- Purpose: keeps a taper bearing's inner ring on the lower end of an upright gear shaft, in the base drive of a palletizing arm.
- The ring has a 50 mm bore, and its end face reaches out to 70 mm. The cage and rollers beyond that must stay free.
- The shaft ends 0.75 mm inside the ring's face and is tapped M12 in its middle. A hexagon screw with a head 7.5 mm high goes in from below.
- Below the ring's face, 23 mm are free before a sealing cap.
- Load: up to 1.6 kN along the shaft, in either direction. Under the gear's side load the shaft's two taper bearings add thrust of their own, so that the ring pushes down on the piece with up to 9 kN. The piece turns with the shaft, in oil.
- 200 a year.

The screw's head is far smaller than the ring's 50 mm bore, so a disc has to carry its pull out to the ring. At 62 mm across, it laps the ring's face all round and stays inside the 70 mm shoulder, clear of the cage. As the shaft ends 0.75 mm short, the disc bears on the ring and not on the shaft.

It is 12 mm thick. With the 7.5 mm head that makes 19.5 mm, which fits the 23 mm above the cap. The hole is 13.5 mm, the normal clearance for M12.

Bending sets the thickness. The screw must clamp with more than the ring's 9 kN; at 35 N m it gives about 15 kN. Between the screw's head and the ring's bore a 6 mm disc is then bent with about 2 x 15000 / 6² = 830 N/mm², and C45 yields at about 305. At 12 mm it is 2 x 15000 / 12² = 210 N/mm². An M12 x 25 screw keeps 12 mm of thread in the shaft. The screw is tightened to 35 N m and no further, as the full torque of an M12 screw would still overload the disc.

C45 bar is turned, drilled and parted off in one setting. Both outer edges have a 0.8 mm chamfer, so either face may go up. A blackened finish is enough in oil.

The model, in build123d:

```python
"""End washer."""

from typing import NamedTuple
from build123d import *

LEAD_IN = 0.8
HANGING = (Align.CENTER, Align.CENTER, Align.MAX)


class Holes(NamedTuple):
    """Like holes; z of each place points out of the metal. Kinds: drill, tap, ream, flat (flat floor), sink (ends in the drill's point), seat (bored, with a lead-in)."""
    places: list
    d: float
    depth: float
    kind: str = "drill"


class Round(NamedTuple):
    """A turned piece along z from 0: steps of (diameter, up to z), and (thread, depth) of the tapped hole in either end."""
    outside: list
    inside: list = []
    taps: tuple = (None, None)


def up(z, x=0, y=0):
    return Plane((x, y, z), (1, 0, 0), (0, 0, 1)).location


def down(z, x=0, y=0):
    return Plane((x, y, z), (1, 0, 0), (0, 0, -1)).location


def rear(x, y=0, z=0):
    return Plane((x, y, z), (0, 1, 0), (1, 0, 0)).location


KEYS = {20: (6, 6, 3.5), 30: (8, 7, 4), 50: (14, 9, 5.5)}  # DIN 6885 by shaft: width, height, depth in the shaft
END_WASHER = Round([(62, 12)], [(13.5, 12)])  # its thickness bears the bending across the ring's bore, with the screw at 35 N m


def drill(*patterns):
    """Cuts the holes into the piece that is being built."""
    for holes in patterns:
        over = 0 if holes.kind == "seat" else 1
        with Locations(*[place * Pos(0, 0, over) for place in holes.places]):
            Cylinder(holes.d / 2, holes.depth + over, align=HANGING, mode=Mode.SUBTRACT)
            if holes.kind == "seat":
                Cone(holes.d / 2, holes.d / 2 + LEAD_IN, LEAD_IN, align=HANGING, mode=Mode.SUBTRACT)
            if holes.kind == "sink":
                with Locations((0, 0, -holes.depth - over)):
                    Cone(0, holes.d / 2, 0.3 * holes.d, align=HANGING, mode=Mode.SUBTRACT)


def outline(points, radius=0):
    with BuildSketch() as sketch:
        turn = sum(a[0] * b[1] - b[0] * a[1] for a, b in zip(points, [*points[1:], points[0]]))
        Polygon(*(points if turn > 0 else points[::-1]), align=None)
        if radius:
            fillet(sketch.vertices(), radius)
    return sketch.sketch


def revolved(points, radius=0):
    """A section of (radius, z) turned about z."""
    with BuildPart() as part:
        revolve(Plane.XZ * outline(points, radius), Axis.Z)
    return part.part


def contour(steps, outside):
    """Points (radius, z) along the steps of a turned face, with a lead-in on each outer edge and each mouth."""
    points, start = [], 0
    for k, (d, end) in enumerate(steps):
        lead = -LEAD_IN if outside else LEAD_IN
        first = d and (k == 0 or outside and steps[k - 1][0] < d - 2)
        last = d and (k == len(steps) - 1 or outside and steps[k + 1][0] < d - 2)
        points += [(d / 2 + lead, start), (d / 2, start + LEAD_IN)] if first else [(d / 2, start)]
        points += [(d / 2, end - LEAD_IN), (d / 2 + lead, end)] if last else [(d / 2, end)]
        start = end
    return points


def key_top(shaft):
    return shaft / 2 + KEYS[shaft][1] - KEYS[shaft][2]


def cut_keyway(shaft, start, end):
    with Locations((0, 0, start)):
        Box(key_top(shaft) + 0.3, KEYS[shaft][0], end - start, align=(Align.MIN, Align.CENTER, Align.MIN), mode=Mode.SUBTRACT)


size = END_WASHER
holes = ()
keyseats = ()
keyway = None

length = size.outside[-1][1]
with BuildPart() as part:
    add(revolved(contour(size.outside, True) + contour(size.inside or [(0, length)], False)[::-1]))
    drill(*holes, *[Holes([end], *tap, "tap") for end, tap in zip((down(0), up(length)), size.taps) if tap])
    for shaft, middle, long in keyseats:
        with BuildSketch(Plane(rear(shaft / 2 - KEYS[shaft][2], 0, middle))):
            SlotOverall(long, KEYS[shaft][0], rotation=90)
        extrude(amount=KEYS[shaft][1], mode=Mode.SUBTRACT)
    if keyway:
        cut_keyway(keyway, 0, length)

result = part.part
```
